The lower yoke of a transformer core is a stack of 0.27 mm steel sheets in five widths, so its underside is stepped. Three supports, one below each leg, must carry every step on the flat tank floor. That makes 600 a year.

Heights are from the floor, depths are centred on the yoke:
- 74 deep: underside at 15
- 144 deep: at 30
- 196 deep: at 50
- 236 deep: at 75
- 264 deep: at 105

Boards stand against the yoke's front and rear, 264 apart, and reach down past the upper part of the support.

Core and coils weigh about 3,400 kg. Allow for all of it on the three supports, 11 kN each. The core may be earthed at one point only, which is elsewhere, and the sheets' edges must not be bridged by metal. The supports are dried with the coils and then stay in hot oil.

If only the widest packet were supported, the outer ones would hang on friction between the sheets. The pad is therefore a cradle with a land under each packet, at 15, 30, 50, 75 and 105 mm.

Metal would earth the core a second time and short its sheets, so I use densified wood, which also stands drying and hot oil. It is routed from 30 mm board and stands on edge, so the stepped outline is one flat cut.

A router leaves rounded inner corners. I make them 5.5 mm and set each step's side 5.5 mm away from its packet, so the steel's sharp edge lies just where the radius begins and rests on the flat.

The lands add up to 218 mm: 11,000 / (218 x 30) = 1.7 MPa, which is low for this wood. The pad is 262 mm wide, 1 mm clear of the board on each side.

The model, in CadQuery:

```python
"""Yoke pad. A cradle with a step under every packet of the lower yoke.

Drawn lying flat, as it is routed: x is the depth from the yoke's middle, y the height from the floor, z the board's thickness about its middle."""

import cadquery as cq

CORE_STEPS = [(270, 74), (240, 144), (200, 196), (150, 236), (90, 264)]  # strip width, and depth of the stack over that packet
YOKE_PAD_T, YOKE_PAD_PLAY = 15, 5.5  # under the widest packet, and beside each step
CORE_W, CORE_D = CORE_STEPS[0][0], CORE_STEPS[-1][1]
WOOD_T = 30

edges = [depth / 2 + YOKE_PAD_PLAY for _, depth in CORE_STEPS[:-1]]
levels = [YOKE_PAD_T + (CORE_W - width) / 2 for width, _ in CORE_STEPS]
half = [*[(y, z) for k, y in enumerate(edges) for z in levels[k:k + 2]], (CORE_D / 2 - 1, levels[-1]), (CORE_D / 2 - 1, 0)]

result = (
    cq.Workplane("XY")
    .workplane(offset=-WOOD_T / 2)
    .polyline([*half[::-1], *[(-y, z) for y, z in half]])
    .close()
    .extrude(WOOD_T)
    .edges("|Z")
    .filter(lambda e: (round(abs(e.Center().x), 1), round(e.Center().y)) in zip(edges, levels))
    .fillet(YOKE_PAD_PLAY)
)
```
